This block joins a rolling spindle to two arms holding a panning camera head; 150 a year. Datum: where roll and pan axes cross; distances run rearward, left and up.

- Head: sweeps 40.3 radius.
- Spindle: 25 mm flange, face at 55.5 with a 10 x 1.5 O-ring let into it, four M3 threads on a 19 circle. Fixed barrel from 60.
- Arms: 53 wide, on planes ±28. Each: M2.5 screws at ±23.5 across, 38.5 and 56.3 back; 3 mm dowels at ±18, 51. Lower also: M3 at ±5.5, 46.
- Wires: through the spindle, via a 9 x 4 x 9 plug, into the upper arm at 50.
- Wiper bar: 14.2 to 25.5 left, ±19.8 high, back at 45; M2 screws 22.8 left, 1 down and 13 up.
- Gas valve: M5, left side, 50 back, 14 down; plate 22.5 x 8.5 x 1.5 over a 5 x 1 O-ring, M2 screws ±7.8.
- Magnet: 8 x 3, rear face, 21.8 up.

The lens also looks back past the right side. 100 N knocks, 40 ahead. 10 m of water.

With work on all six sides and 150 a year, this is milled from a 6061-T6 block and anodised. It is 53 wide and 56 high and ends at 59.5, half a millimetre off the barrel.

The front is hollowed to a 41.5 mm radius, 1.2 mm clear of the head, which leaves 18 mm of metal in the middle. The spindle's flange sits 4 mm deep in the rear, and its screws enter from the front. A 100 N knock puts 100 x 95.5 mm = 9.6 N m on that joint, up to about 260 N on the worst M3.

A pocket 22 x 10 and 14 deep, open at the top, takes the plug and its slack. An O-ring groove round it seals against the upper arm. A 5 mm hole links the pocket to the gas valve, so one fill also reaches the spindle's bore and the upper arm. Dowels locate both arms and keep the pan bearings in line.

The left side is recessed for the wiper bar. On the right a spherical scoop of 26 mm radius opens the view backwards.

CAD program (FreeCAD, mm):

```python
"""Fork base."""

import math
import FreeCAD as App
import Part
from FreeCAD import Vector

PITCH = {1.6: 0.35, 2: 0.4, 2.5: 0.45, 3: 0.5, 4: 0.7, 5: 0.8, 6: 1, 8: 1.25}  # ISO 261
CLEAR = {1.6: 1.8, 2: 2.2, 2.5: 2.7, 3: 3.4, 4: 4.5, 5: 5.5, 6: 6.6}  # ISO 273
SPOT = {1.6: 3.3, 2: 4.2, 2.5: 4.8, 3: 6, 4: 7.5, 5: 9.5}
DOWEL_D = 3
THIN_W = 1.3
THIN_DEEP = 0.8
LEAD_IN = 0.4
POINT = math.tan(math.radians(20))  # the point of a 140 degree drill, per mm of radius
BARREL_FRONT = 71
MAGNET = (8, 3)
ROLL_MAGNET_R = 21.8
SPINDLE_FRONT = 75.5
SPINDLE_SCREW_CIRCLE = 19
PAN_AHEAD, FORK_X, FORK_Z, FORK_FRONT, FORK_HOLLOW_R = 131, 26.5, 28, 33, 41.5
FORK_REAR = PAN_AHEAD - BARREL_FRONT - 0.5
ARM_SCREWS, BULGE_SCREWS = [(s * 23.5, y) for s in (-1, 1) for y in (38.5, 56.3)], [(-5.5, 46), (5.5, 46)]
ARM_DOWELS = [(-18, 51), (18, 51)]
ARM_DOWEL_SUNK = 3.5
WIPER_X, WIPER_FLOOR, WIPER_Z, WIPER_BAR, WIPER_SCREWS = 14, 45, 20, (14.2, 25.5, 5.3), [(22.8, -1), (22.8, 13)]  # the bar: from, to, height
VALVE_AT, VALVE_PLATE, VALVE_SCREW_STEP = (50, -14), (22.5, 8.5, 1.5), 7.8
SIGHT_R, SIGHT_AT = 26, (-47, 30, 0)
FORK_WIRE_Y, SPINDLE_SCREW_Y = 50, 49.5
PLUG_ROOM = (11, 45.5, 55.5, 3.2)
PLUG_FLOOR = 14
ARM_WAY_D = 5
VALVE_THREAD, VALVE_RECESS = 8, 5 + 2 * THIN_W


def sin(degrees):
    return math.sin(math.radians(degrees))


def cos(degrees):
    return math.cos(math.radians(degrees))


def polar(radius, degrees):
    return radius * cos(degrees), radius * sin(degrees)


def circle_of(diameter, count, start=45):
    return [polar(diameter / 2, start + k * 360 / count) for k in range(count)]


def on(point, way):
    """A place at point whose z looks along way."""
    return App.Placement(Vector(*point), App.Rotation(Vector(0, 0, 1), Vector(*way)))


UP = (0, 0, 1)
DOWN = (0, 0, -1)
AHEAD = (0, -1, 0)
BEHIND = (0, 1, 0)
LEFT = (1, 0, 0)


def block(x, y, z):
    """A box between two values on each axis."""
    return Part.makeBox(x[1] - x[0], y[1] - y[0], z[1] - z[0], Vector(x[0], y[0], z[0]))


def both(half):
    return -half, half


def sink(place, *rows):
    """A round hole at place, through rows of (diameter, depth)."""
    points = [Vector(0, 0, -rows[0][1])] + [Vector(d / 2, 0, -depth) for d, depth in rows]
    if rows[-1][0]:
        points.append(Vector(0, 0, -rows[-1][1]))
    profile = Part.Face(Part.makePolygon(points + [points[0]]))
    hole = profile.revolve(Vector(0, 0, 0), Vector(0, 0, 1), 360)
    return hole.transformed(place.toMatrix())


def drilled(place, d, depth):
    return sink(place, (d, 0), (d, depth), (0, depth + POINT * d / 2))


def tapped(place, d, grip):
    """A blind thread for a screw that enters by grip: the tap goes 1.6 pitches further, and the drill 2 more."""
    core, thread = d - PITCH[d], grip + 1.6 * PITCH[d]
    return sink(place, (d, 0), (d, thread), (core, thread), (core, thread + 2 * PITCH[d]), (0, thread + 2 * PITCH[d] + POINT * core / 2))


def counterbored(place, d, depth, above):
    """A screw's hole under the face that its head bears on."""
    return sink(place, (SPOT[d], -above), (SPOT[d], 0), (CLEAR[d], 0), (CLEAR[d], depth))


def seat(place, d, depth):
    """A bored seat with a lead-in."""
    return sink(place, (d + 2 * LEAD_IN, 0), (d, LEAD_IN), (d, depth))


def track(half_width, front, rear, radius, grow, z):
    """A block with rounded upright edges, grown all round."""
    box = block(both(half_width + grow), (front - grow, rear + grow), z)
    upright = [e for e in box.Edges if e.BoundBox.ZLength > 0.5 and e.BoundBox.XLength < 0.01 and e.BoundBox.YLength < 0.01]
    return box.makeFillet(radius + grow, upright)


VALVE_SCREWS = [(VALVE_AT[0], VALVE_AT[1] + dz) for dz in both(VALVE_SCREW_STEP)]


def plug_room_seal(grow=0):
    return track(*PLUG_ROOM, 1.5 + grow, (FORK_Z - THIN_DEEP, FORK_Z))


def valve_slot(length, width, deep):
    """The upright slot for the valve's plate, into the face at FORK_X."""
    x, (y, z) = FORK_X - deep, VALVE_AT
    r, h = width / 2, (length - width) / 2
    a, b = Vector(x, y - r, z - h), Vector(x, y + r, z - h)
    c, d = Vector(x, y + r, z + h), Vector(x, y - r, z + h)
    edges = [
        Part.Arc(a, Vector(x, y, z - h - r), b).toShape(),
        Part.LineSegment(b, c).toShape(),
        Part.Arc(c, Vector(x, y, z + h + r), d).toShape(),
        Part.LineSegment(d, a).toShape(),
    ]
    return Part.Face(Part.Wire(edges)).extrude(Vector(deep, 0, 0))


base = block(both(FORK_X), (FORK_FRONT, FORK_REAR), both(FORK_Z))
# the head swings through here
base = base.cut(Part.makeCylinder(FORK_HOLLOW_R, 2 * FORK_Z + 2, Vector(0, 0, -FORK_Z - 1)))

corner_front = FORK_HOLLOW_R - 3
base = base.cut(block((WIPER_X, FORK_X + 5), (FORK_FRONT - 5, corner_front), both(WIPER_Z)))
recess = block((WIPER_X, FORK_X + 5), (corner_front, WIPER_FLOOR), both(WIPER_Z))
# the cutter's radius in the recess's corners
corners = [e for e in recess.Edges if abs(e.CenterOfMass.x - WIPER_X) < 0.01 and abs(abs(e.CenterOfMass.z) - WIPER_Z) < 0.01]
base = base.cut(recess.makeFillet(2.5, corners)).removeSplitter()

# A scoop on the right keeps the view clear when the head looks back
base = base.cut(Part.makeSphere(SIGHT_R, Vector(*SIGHT_AT)))

rear = on((0, FORK_REAR, 0), BEHIND)
cuts = [
    seat(rear, 25.03, SPINDLE_FRONT - BARREL_FRONT - 0.5),
    drilled(rear, 6, FORK_REAR - FORK_WIRE_Y + 3),
]
for x, z in circle_of(SPINDLE_SCREW_CIRCLE, 4):
    cuts.append(counterbored(on((x, SPINDLE_SCREW_Y, z), AHEAD), 3, 7, 12))

# Room for the wires' plug, the way for wires and fill gas, the arms' dowels and the roll's magnet
cuts.append(track(*PLUG_ROOM, 0, (PLUG_FLOOR, FORK_Z)))
cuts.append(plug_room_seal(THIN_W / 2).cut(plug_room_seal(-THIN_W / 2)))
cuts.append(drilled(on((0, FORK_WIRE_Y, PLUG_FLOOR), UP), ARM_WAY_D, PLUG_FLOOR - VALVE_AT[1] + 1.5))
for s in (-1, 1):
    for x, y in ARM_DOWELS:
        cuts.append(drilled(on((x, y, s * FORK_Z), (0, 0, s)), DOWEL_D, ARM_DOWEL_SUNK + 1))
magnet_d = MAGNET[0] + 0.1
cuts.append(sink(on((0, FORK_REAR, ROLL_MAGNET_R), BEHIND), (magnet_d, 0), (magnet_d, MAGNET[1])))
for s in (-1, 1):
    for x, y in ARM_SCREWS:
        cuts.append(tapped(on((x, y, s * FORK_Z), (0, 0, s)), 2.5, 5.5))
for x, y in BULGE_SCREWS:
    cuts.append(tapped(on((x, y, -FORK_Z), DOWN), 3, 5.5))
for x, z in WIPER_SCREWS:
    cuts.append(tapped(on((x, WIPER_FLOOR, z), AHEAD), 2, 8 - WIPER_BAR[2]))

cuts.append(valve_slot(VALVE_PLATE[0] + 0.2, VALVE_PLATE[1] + 0.2, VALVE_PLATE[2]))
valve = on((FORK_X - VALVE_PLATE[2], *VALVE_AT), LEFT)
cuts.append(sink(valve, (VALVE_RECESS, 0), (VALVE_RECESS, THIN_DEEP)))
cuts.append(tapped(valve, 5, VALVE_THREAD - VALVE_PLATE[2]))
cuts.append(sink(valve, (2.5, 0), (2.5, FORK_X - VALVE_PLATE[2])))
for y, z in VALVE_SCREWS:
    cuts.append(tapped(on((FORK_X - VALVE_PLATE[2], y, z), LEFT), 2, 3.5))

for tool in cuts:
    base = base.cut(tool)

result = base.removeSplitter()
Part.show(result)
```
